The column is the turning shoulder of a six-axis robot arm: it stands on the axis 1 reducer and carries the axis 2 reducer, both axes' motors and 102 kg of arm and load, with peaks of 2.8 kNm about axis 2. From axis 1 and the robot's mounting face, the lower reducer meets it at height 262 (spigot 226, 16 M10 on 249), its motor stands upright 95 behind at height 385, with a pinion bearing of 62 outside 65 to 77 below that face, and a 60 mm cable tube rises in the centre; axis 2 lies level, 160 ahead and 500 up, with its reducer 60 to one side (spigot 200, 16 M10 on 223) and its motor 88 to the other. Both motors have 110 spigots and four M8 on 130, the axis 2 gear room holds oil, and we need 2,500 a year with at most €30,000 of tooling and as little turning mass as possible. The column also takes axis 1's stop dog (two M10 84 apart and a 16 mm dowel, 156 out on the axis 2 motor's side, 15 behind and 276 up) and axis 2's buffers: a cranked bar in front (two M6 36 apart, 192 ahead and 345 up) and one at the rear (M10, 82 out on the reducer's side and 417 up). A cable holder sits on two M6 102 apart, 128 out on the reducer's side and 324 up. Each axis has an M8 mastering gauge, whose pin meets a notch on the base or the link arm, and there are two M10 lifting eyes, an M5 earth stud and an M4 cable clip.

Two reducers and two motors in fixed places, joined by as little metal as possible, ask for a hollow casting. A356 keeps the turning mass down. Sand casting suits the cores and the tooling limit, and the mould parts through axis 1. Only the cable holder's pad is undercut to that parting: it stands more than 20 mm above the plate, and a small core must form its inner side.

A round plate covers the lower reducer, and a cone at its rear lifts the motor and holds the pinion's bearing. The axis 2 reducer sits in a barrel 250 across. Between plate and barrel the neck is the weak place. Near its foot it is about 140 deep, with a section modulus that I estimate at 230 cm³, so 2.8 kNm gives some 12 MPa.

The neck's hollow also serves as the oil sump, with a drain plug at its foot. Fits and faces carry 3 mm of stock and are milled from five sides.

CAD program (build123d, mm):

```python
"""Column."""

import math
from bisect import bisect
from collections import namedtuple
from functools import cache
from itertools import accumulate
from build123d import *

SHOULDER_OUT, SHOULDER_UP = 160, 500
STOCK = 3  # machining stock on castings
DRAFT = 1.5
LEAD_IN = 0.5
DISC_W = 6  # width of the disc cutter
DOWEL_GRIP = 0.02  # by which the hole of a pressed dowel is reamed under size
GLAND = 1.5
PITCH = {3: 0.5, 4: 0.7, 5: 0.8, 6: 1, 8: 1.25, 10: 1.5, 12: 1.75, 16: 2, 20: 2.5}
FINE_PITCH = {10: 1, 16: 1.5, 25: 1.5}
BEARINGS = {"6908": (40, 46.5, 62, 12), "6805": (25, 28.8, 37, 7), "6804": (20, 23.8, 32, 7), "6802": (15, 17.9, 24, 5), "688": (8, 10.6, 16, 5), "623": (3, 5.2, 10, 4)}  # 2RS: bore, race, outside, width
X, Y, Z = Vector(1, 0, 0), Vector(0, 1, 0), Vector(0, 0, 1)
ON_FACE = (Align.CENTER, Align.CENTER, Align.MIN)
MIDDLE = ((0, 0),)
GAUGE_M = 8
GAUGE_SHORT = 30
GAUGE_LONG = 56
GAUGE_1_R = 146
GAUGE_1_TURN = -130
GAUGE_2_R = 133
GAUGE_PAD = -100  # top of the link arm's notched pads
BUFFER_D = 40
DOG_FACE = 156
DOG_SCREWS = ((-42, 0), (42, 0))
DOG_DOWEL = 16
REAR_STOP = (0, -82, 417)
Motor = namedtuple("Motor", "side length cap_d cap_l spigot pcd m hole flange shaft_d shaft_l key_w key_up key_l")  # keys DIN 6885 A
BIG_MOTOR = Motor(120, 220, 36, 25, 110, 130, 8, 9, 11, 24, 50, 8, 3, 32)
Reducer = namedtuple("Reducer", "d flange spigot sink pcd count m out_d out_z out_pcd out_count out_m bore")
GEAR_1 = Reducer(270, 34, 226, 10, 249, 16, 10, 200, 52, 160, 12, 12, 72)
GEAR_2 = Reducer(244, 34, 200, 34, 223, 16, 10, 176, 55, 136, 12, 12, 38)
DRUM_TOP = 258
COLUMN_FOOT = 262
PLATE_R, PLATE_TOP, CROWN = 162, 286, 306
MOTOR_1_BACK, MOTOR_1_UP = 95, 385
BARREL_R, BARREL_FACE, MOTOR_2_OUT = 125, -60, 88
NECK_ROWS = [(286, 30, 152, -74, 84, 2.8, 0), (304, 32, 160, -68, 72, 3, 0), (318, 42, 171, -57, 52, 3.5, 0), (338, 45, 186, -54, 41, 3.5, 0),
             (370, 46, 212, -54, 36, 3.5, 0), (430, 48, 262, -54, 28, 3.5, 0), (470, 50, 270, -54, 24, 3.5, 0)]
NECK_ROOM_ROWS = [(318, 66, 146, -20, 20, 3, 0), (370, 64, 190, -20, 18, 3, 0), (450, 86, 226, -20, 10, 3, 0)]
SIDE_PAD_X, SIDE_PAD_L, SIDE_PAD_OUT = -15, 124, 164
OIL_PLUGS = ((42, 80), (80, -42))
OIL_FACE = 54
OIL_DRAIN = (80, -51, NECK_ROOM_ROWS[0][0] + 5)  # the hollow neck is the sump of A2's gear room; its plug lies on the far side
BUFFER_AT = (192, 0, 345)
BUFFER_SCREWS = ((-18, 0), (18, 0))
FRONT_LUG, FRONT_LUG_H = (164, -120, 305), 44  # backs the buffer's cranked end: face, tip and middle
TUBE_D = 60
TUBE_FLANGE = 294
TUBE_PCD = 70
COLUMN_HOLDER = (0, -128, 324)
HOLDER_W = 30
TWIN_L = 118
TWIN_SCREWS = ((-51, 0), (51, 0))


def circle_of(pcd, count, start=0.5):
    """Points on a pitch circle; start is in pitches."""
    return [(pcd / 2 * math.cos(a), pcd / 2 * math.sin(a)) for a in (math.tau * (k + start) / count for k in range(count))]


def face(origin, way):
    """A face that looks along way. On upright faces the second coordinate points up."""
    return Plane(origin, x_dir=X if abs(way.Z) > 0.5 else Z.cross(way), z_dir=way)


def behind(plane, depth):
    """The other face of a wall."""
    return Plane(plane.origin - plane.z_dir * depth, x_dir=plane.x_dir, z_dir=-plane.z_dir)


Cut = namedtuple("Cut", "kind name plane size depth at over hollow fine", defaults=(MIDDLE, 0, 0, False))


def faced(name, plane, size, at=MIDDLE, over=STOCK + 1, hollow=0):
    return Cut("pocket", name, plane, size, 0, at, over, hollow)


def pocket(name, plane, size, depth, at=MIDDLE, over=0, hollow=0):
    """size: a diameter, or width, height and corner radius."""
    return Cut("pocket", name, plane, size, depth, at, over, hollow)


def seat(name, plane, d, depth, at=MIDDLE, hollow=0):
    """An H7 bore with a lead-in."""
    return Cut("seat", name, plane, d, depth, at, 0, hollow)


def drilled(name, plane, d, depth, at=MIDDLE, over=0):
    return Cut("drill", name, plane, d, depth, at, over)


def spotted(name, plane, d, over, at=MIDDLE):
    """A counterbore or spot face whose floor is the plane."""
    return Cut("spot", name, plane, d, 0, at, over)


def reamed(name, plane, d, depth, at=MIDDLE):
    return Cut("ream", name, plane, d, depth, at)


def tapped(name, plane, m, depth, at=MIDDLE, fine=False):
    return Cut("tap", name, plane, m, depth, at, fine=fine)


def rod(plane, d, z0, z1, at=MIDDLE, mode=Mode.ADD):
    with Locations(*[plane.location * Pos(u, v, z0) for u, v in at]):
        Cylinder(d / 2, z1 - z0, align=ON_FACE, mode=mode)


def hole(plane, d, z0, z1, at=MIDDLE):
    rod(plane, d, z0, z1, at, Mode.SUBTRACT)


def rounded(w, h, r=0, at=MIDDLE):
    with BuildSketch(mode=Mode.PRIVATE) as outline:
        with Locations(*at):
            RectangleRounded(w, h, r) if r else Rectangle(w, h)
    return outline.sketch


def oblong(w, h, at=MIDDLE, angle=90):
    """A key, keyseat or slot that lies along the second coordinate, or at another angle to the first."""
    with BuildSketch(mode=Mode.PRIVATE) as outline:
        with Locations(*at):
            SlotOverall(h, w, angle)
    return outline.sketch


def polygon(points, r=0):
    with BuildSketch(mode=Mode.PRIVATE) as outline:
        with BuildLine():
            Polyline(*points, close=True)
        make_face()
        if r:
            fillet(outline.vertices(), r)
    return outline.sketch


def prism(plane, outline, z0, z1, mode=Mode.ADD):
    extrude(plane.offset(z0) * outline, z1 - z0, dir=plane.z_dir, mode=mode)


def boss(plane, w, h, r, up, down=0):
    """A cast pad that tapers away from the parting plane."""
    shrunk = [(z, 2 * abs(z) * math.tan(math.radians(DRAFT))) for z in sorted({-down, 0, up})]
    loft([plane.offset(z) * rounded(w - s, h - s, r) for z, s in shrunk], ruled=True)


def spin(plane, profile, r=0, mode=Mode.ADD):
    """Revolves (radius, z) points about the plane's z; a third number rounds that corner."""
    with BuildSketch(mode=Mode.PRIVATE) as half:
        add(polygon([p[:2] for p in profile], r))
        for p in profile:
            if len(p) > 2:
                fillet(half.vertices().sort_by_distance((*p[:2], 0))[0], p[2])
    revolve(plane.location * (Plane.XZ * half.sketch), Axis(plane.origin, plane.z_dir), mode=mode)


def machine(cuts):
    for c in cuts:
        if c.kind == "notch":
            start, end = (c.plane.from_local_coords(at) for at in c.at)
            prism(Plane(start, x_dir=c.plane.z_dir, z_dir=end - start), polygon([(-c.depth, 0), (c.depth, -c.size), (c.depth, c.size)]), 0, (end - start).length, Mode.SUBTRACT)
        elif c.kind == "shoulder":
            prism(c.plane, pierced(c.size + 2, (c.hollow, MIDDLE)), -c.depth - DISC_W, -c.depth, Mode.SUBTRACT)
        elif c.kind == "keyseat":
            prism(c.plane, oblong(*c.size, c.at), -c.depth, c.over, Mode.SUBTRACT)
        elif c.kind == "slot":
            prism(c.plane, oblong(*c.size, c.at, 0), -c.depth, c.over, Mode.SUBTRACT)
        elif isinstance(c.size, Sketch):
            prism(c.plane, c.size, -c.depth, c.over, Mode.SUBTRACT)
        elif isinstance(c.size, tuple):
            prism(c.plane, rounded(*c.size, at=c.at), -c.depth, c.over, Mode.SUBTRACT)
        else:
            hole(c.plane, c.size, -c.depth, c.over, c.at)
        if c.kind == "way":
            with Locations(*[c.plane.location * Pos(u, v, -c.depth) * Rot(180, 0, 0) for u, v in c.at]):
                Cone(c.size / 2, 0, 0.3 * c.size, align=ON_FACE, mode=Mode.SUBTRACT)  # the drill's point
        if c.kind == "tap":
            hole(c.plane, tap_drill(c.size, c.fine), -c.depth - 2 * PITCH[c.size], -c.depth, c.at)
        sunk = {"seat": LEAD_IN, "tap": (c.hollow - c.size) / 2}[c.kind] if c.kind in ("seat", "tap") else 0
        if sunk > 0:
            with Locations(*[c.plane.location * Pos(u, v, -sunk) for u, v in c.at]):
                Cone(c.size / 2, c.size / 2 + sunk, sunk, align=ON_FACE, mode=Mode.SUBTRACT)


def pitch_of(m, fine=False):
    return (FINE_PITCH if fine else PITCH)[m]


def tap_drill(m, fine=False):
    return round(m - pitch_of(m, fine) + 0.01, 1)


def section(x, y0, y1, z0, z1, n, mid, taper):
    """The outline across x. n: 2 an ellipse, 6 nearly square. Both halves lean in from the parting at mid, and grow by the share taper toward y1."""
    y, half, edges = (y0 + y1) / 2, (y1 - y0) / 2, []
    for high in (z1 - mid, z0 - mid):
        lean = math.tan(math.radians(max(DRAFT, n / 2))) * abs(high)
        turns = [k * math.pi / 400 for k in range(401)]
        rise = [abs(math.sin(t)) ** (2 / n) if 0 < k < 400 else 0 for k, t in enumerate(turns)]
        fine = [Vector(x, y + (half - lean * r) * math.copysign(abs(math.cos(t)) ** (2 / n), math.cos(t)), mid + high * r) for t, r in zip(turns, rise)]
        fine = [Vector(x, p.Y, mid + (p.Z - mid) * (1 + taper * (p.Y - y) / half)) for p in fine]
        run = [0, *accumulate((b - a).length for a, b in zip(fine, fine[1:]))]
        spots = [(bisect(run, s := run[-1] * k / 12) - 1, s) for k in range(1, 12)]
        points = [fine[0], *(fine[i] + (fine[i + 1] - fine[i]) * ((s - run[i]) / (run[i + 1] - run[i])) for i, s in spots), fine[-1]]
        ways = [Vector(0, -lean, way * high).normalized() * (run[-1] / 12) for way in (1, -1)]
        edges.append(Edge.make_spline(points, ways, parameters=list(range(13)), scale=False))
    return Wire(edges)


def even(rows, count=20):
    """Rows at even steps, on curves that pass through the given ones without overshoot."""
    steps = [math.hypot(b[0] - a[0], max(abs(v - u) for u, v in zip(a[1:5], b[1:5]))) for a, b in zip(rows, rows[1:])]
    rates = [[(v - u) / h for u, v in zip(a, b)] for a, b, h in zip(rows, rows[1:], steps)]
    slopes = [rates[0], *([2 * p * q / (p + q) if p * q > 0 else 0 for p, q in zip(a, b)] for a, b in zip(rates, rates[1:])), rates[-1]]
    out = []
    for i in range(count):
        s, k = i * sum(steps) / (count - 1), 0
        while k < len(steps) - 1 and s > steps[k]:
            s, k = s - steps[k], k + 1
        t, h = s / steps[k], steps[k]
        out.append([(1 + 2 * t) * (1 - t) ** 2 * a + t * (1 - t) ** 2 * h * p + t * t * (3 - 2 * t) * b + t * t * (t - 1) * h * q
                    for a, b, p, q in zip(rows[k], rows[k + 1], slopes[k], slopes[k + 1])])
    return out


def sculpt(plane, rows, mode=Mode.ADD, count=20):
    """A smooth body along the plane's x through rows (x, y0, y1, z0, z1, n, parting, taper)."""
    add(Solid.make_loft([plane * section(*r) for r in even([(*r, 0, 0)[:8] for r in rows], count)]), mode=mode)


def motor_seat(name, plane, motor, hollow):
    return [seat(f"{name} motor spigot", plane, motor.spigot, 3 + GLAND, hollow=hollow),
            tapped(f"{name} motor screws", plane, motor.m, 2 * motor.m, circle_of(motor.pcd, 4))]


def case_seat(name, plane, gear, hollow, d):
    return [faced(f"{name} reducer face", plane, d, hollow=hollow),
            seat(f"{name} reducer spigot", plane, gear.spigot, gear.sink + GLAND, hollow=hollow),
            tapped(f"{name} reducer screws", plane, gear.m, 2 * gear.m + 3, circle_of(gear.pcd, gear.count))]


def gauge_hole(plane, wall):
    return [tapped("gauge cartridge", plane, GAUGE_M, 10), drilled("gauge pin's way", plane, tap_drill(GAUGE_M), wall)]


def gauge_seat(plane, over, wall):
    return [spotted("gauge cartridge seat", plane, 18, over), *gauge_hole(plane, wall)]


def gauge_ear(plane, over, wall):
    """The seat in an ear beside a reducer, tapped through from the reducer's side."""
    return [spotted("gauge cartridge seat", plane, 22, over), tapped("gauge cartridge", behind(plane, wall), GAUGE_M, wall + 3)]


def earth_seat(plane, m, over=4):
    """A bare spot face for an earth stud."""
    return [spotted("earth stud seat", plane, 3 * m, over), tapped("earth stud", plane, m, 1.5 * m + 2)]


A1_CASE = face((0, 0, COLUMN_FOOT), -Z)
A1_MOTOR = Plane((-MOTOR_1_BACK, 0, MOTOR_1_UP), x_dir=-X, z_dir=Z)
TUBE_FACE = face((0, 0, TUBE_FLANGE), -Z)
A2_AXIS = face((SHOULDER_OUT, 0, SHOULDER_UP), Y)
A2_CASE = face((SHOULDER_OUT, BARREL_FACE, SHOULDER_UP), -Y)
A2_MOTOR = A2_AXIS.offset(MOTOR_2_OUT)
OIL_AT = [(-u, v) for u, v in OIL_PLUGS]
DRAIN_SEAT = face(OIL_DRAIN, -Y)
BUFFER_FACE = face(BUFFER_AT, X)
REAR_STOP_FACE = face(REAR_STOP, Z)
COLUMN_PAD = face(COLUMN_HOLDER, Z)
DOG_PAD, LIFTING_PAD = (face((SIDE_PAD_X, y, COLUMN_FOOT + 14), Y * math.copysign(1, y)) for y in (DOG_FACE, -SIDE_PAD_OUT))
GAUGE_1 = face(Vector(GAUGE_1_R, 0, DRUM_TOP + GAUGE_SHORT).rotate(Axis.Z, GAUGE_1_TURN), Z)
GAUGE_2 = face((SHOULDER_OUT, GAUGE_PAD + GAUGE_LONG, SHOULDER_UP + GAUGE_2_R), Y)
COLUMN_EARTH = face((-82, -84, 296), Z)
COLUMN_CLIP = Plane((FRONT_LUG[0] - 34, FRONT_LUG[1] + 14, FRONT_LUG[2] + FRONT_LUG_H / 2 - 1), x_dir=-X, z_dir=Z)
COLUMN_PLUGS = tapped("grease inlet and outlet", face((0, 0, CROWN - 2), Z), 10, 16, ((-30, -74), (-30, 74)), fine=True)
COLUMN_CUTS = [
    faced("underside", A1_CASE, (350, 346, 25), hollow=200),
    *case_seat("A1", A1_CASE, GEAR_1, 212, 0)[1:],
    faced("cable tube face", TUBE_FACE, 82, hollow=46), seat("cable tube", TUBE_FACE, TUBE_D, 15, hollow=46), tapped("tube screws", TUBE_FACE, 4, 7, circle_of(TUBE_PCD, 4)),
    pocket("pinion room", A1_CASE, 48, 43, [(-MOTOR_1_BACK, 0)]),
    *case_seat("A2", A2_CASE, GEAR_2, 184, 2 * BARREL_R + 10),
    faced("rear stop", REAR_STOP_FACE, BUFFER_D + 4, over=6), tapped("rear buffer", REAR_STOP_FACE, 10, 16),
    faced("A2 motor face", A2_MOTOR, 176, hollow=70), *motor_seat("A2", A2_MOTOR, BIG_MOTOR, 70),
    faced("oil plug faces", A2_AXIS.offset(OIL_FACE), 32, OIL_AT), tapped("oil plugs", A2_AXIS.offset(OIL_FACE), 16, 15.5, OIL_AT, fine=True),
    drilled("oil ways", A2_AXIS.offset(OIL_FACE), 10, 44, OIL_AT),
    spotted("drain plug seat", DRAIN_SEAT, 24, 12), tapped("drain plug", DRAIN_SEAT, 16, 15.5, fine=True), drilled("drain way", DRAIN_SEAT, 10, 42),
    faced("dog pad", DOG_PAD, (150, 50, 11)), faced("lifting pad", LIFTING_PAD, (150, 50, 11)),
    faced("A1 motor face", A1_MOTOR, (136, 136, 11), over=7, hollow=60), *motor_seat("A1", A1_MOTOR, BIG_MOTOR, 60),
    seat("pinion bearing", A1_MOTOR.offset(-40), BEARINGS["6908"][2], 42, hollow=54),
    faced("buffer pad", BUFFER_FACE, (130, 32, 11), over=14), faced("front stop", face(FRONT_LUG, X), (78, 72, 11), [(23, 0)], over=6),
    gauge_seat(GAUGE_1, 7, 27)[0], *gauge_ear(GAUGE_2, 76, 19), earth_seat(COLUMN_EARTH, 5, 7)[0], spotted("clip seat", COLUMN_CLIP, 26, 3)]
COLUMN_JIG = [
    tapped("dog screws", DOG_PAD, 10, 23, DOG_SCREWS), reamed("dog dowel", DOG_PAD, DOG_DOWEL - DOWEL_GRIP, 17), tapped("lifting eyes", LIFTING_PAD, 10, 16, DOG_SCREWS),
    tapped("holder screws", COLUMN_PAD, 6, 12, TWIN_SCREWS), tapped("buffer screws", BUFFER_FACE, 6, 14, BUFFER_SCREWS),
    COLUMN_PLUGS, *gauge_hole(GAUGE_1, 27)[::-1], earth_seat(COLUMN_EARTH, 5)[1], tapped("clip screw", COLUMN_CLIP, 4, 9)]


@cache
def column_skin():
    foot, barrel_face = COLUMN_FOOT - STOCK, BARREL_FACE - STOCK
    with BuildPart() as skin:
        spin(Plane.XY, [(0, foot), (PLATE_R, foot), (PLATE_R, PLATE_TOP, 6), (112, CROWN - 5, 60), (0, CROWN + 2)])
        boss(face((SIDE_PAD_X, 0, COLUMN_FOOT + 13), Y), SIDE_PAD_L + 9, 38, 4, PLATE_R + 1, SIDE_PAD_OUT + STOCK)
        split(bisect_by=Plane.XY.offset(foot))
        split(bisect_by=DOG_PAD.offset(STOCK), keep=Keep.BOTTOM)
        spin(face((-MOTOR_1_BACK, 0, 0), Z), [(0, 280), (63, 280), (63, 297), (58, 310, 20), (54, MOTOR_1_UP - 10), (0, MOTOR_1_UP - 10)])
        boss(face((-MOTOR_1_BACK, 0, MOTOR_1_UP - 10), Y), BIG_MOTOR.side + 4, 29, 4, BIG_MOTOR.side / 2, BIG_MOTOR.side / 2)
        spin(A2_AXIS, [(0, barrel_face), (BARREL_R - 2.5, barrel_face), (BARREL_R, 0), (BARREL_R - 1.5, 28, 12), (84, 48, 30), (0, 52)])
        sculpt(Plane.ZX, NECK_ROWS)
        boss(A2_AXIS, BIG_MOTOR.side + 7, BIG_MOTOR.side + 7, 16, MOTOR_2_OUT + STOCK)
        for u, v in OIL_AT:
            spin(Plane(A2_AXIS.location * Pos(u, v)), [(0, 10), (18, 10), (14, OIL_FACE + 2), (0, OIL_FACE + 2)])
        boss(face((REAR_STOP[0] + 5, 0, REAR_STOP[2] - 11), Y), 56, 33, 6, 4, BUFFER_D / 2 - REAR_STOP[1])  # the rear stop and its root
        boss(face((REAR_STOP[0] + 56, 0, REAR_STOP[2] - 11), Y), 100, 30, 6, 3, 57)
        spin(GAUGE_2, [(0, -19), (9, -19), (10.5, -GAUGE_2.origin.Y), (10, 4 - GAUGE_2.origin.Y), (0, 4 - GAUGE_2.origin.Y)])
        boss(face((SHOULDER_OUT, 0, SHOULDER_UP + BARREL_R), Y), 19, 16, 3, 3, -BARREL_FACE)
        boss(face((BUFFER_AT[0] - 20, 0, BUFFER_AT[2]), Y), 48, 28, 4, 28, 34)
        boss(face((FRONT_LUG[0] - 30, 0, FRONT_LUG[2]), Y), 70, FRONT_LUG_H + 6, 9, 4, -FRONT_LUG[1])
        boss(face((*COLUMN_HOLDER[:2], PLATE_TOP - 4), Z), TWIN_L + 6, HOLDER_W + 4, 6, COLUMN_HOLDER[2] + 4 - PLATE_TOP)
    return skin.part


@cache
def column_rooms():
    with BuildPart() as rooms:
        spin(Plane.XY, [(0, COLUMN_FOOT - 20), (110, COLUMN_FOOT - 20), (110, COLUMN_FOOT + 15, 3), (94, COLUMN_FOOT + 15, 4), (87, CROWN - 16, 5), (25, CROWN - 14), (25, CROWN + 60), (0, CROWN + 60)])
        rod(A1_MOTOR, 74, -40, 20)
        rod(A1_MOTOR, 56, CROWN - MOTOR_1_UP, 0)
        rod(A1_MOTOR, 43, COLUMN_FOOT + 16 - MOTOR_1_UP, 0)
        spin(A2_AXIS, [(0, BARREL_FACE - 20), (96, BARREL_FACE - 20), (96, 18, 8), (40, 36, 8), (40, MOTOR_2_OUT + 20), (0, MOTOR_2_OUT + 20)])
        sculpt(Plane.ZX, NECK_ROOM_ROWS)
    return rooms.part


def pierced(outline, *holes):
    """An outline less holes, each given as (diameter or shape, points)."""
    with BuildSketch(mode=Mode.PRIVATE) as flat:
        add(outline) if isinstance(outline, Sketch) else Circle(outline / 2)
        for d, at in holes:
            with Locations(*at):
                if isinstance(d, Sketch):
                    add(d, mode=Mode.SUBTRACT)
                else:
                    RectangleRounded(*d, mode=Mode.SUBTRACT) if isinstance(d, tuple) else Circle(d / 2, mode=Mode.SUBTRACT)
    return flat.sketch


with BuildPart() as column:
    add(column_skin())
    add(column_rooms(), mode=Mode.SUBTRACT)
    machine(COLUMN_CUTS + COLUMN_JIG)

result = column.part
```
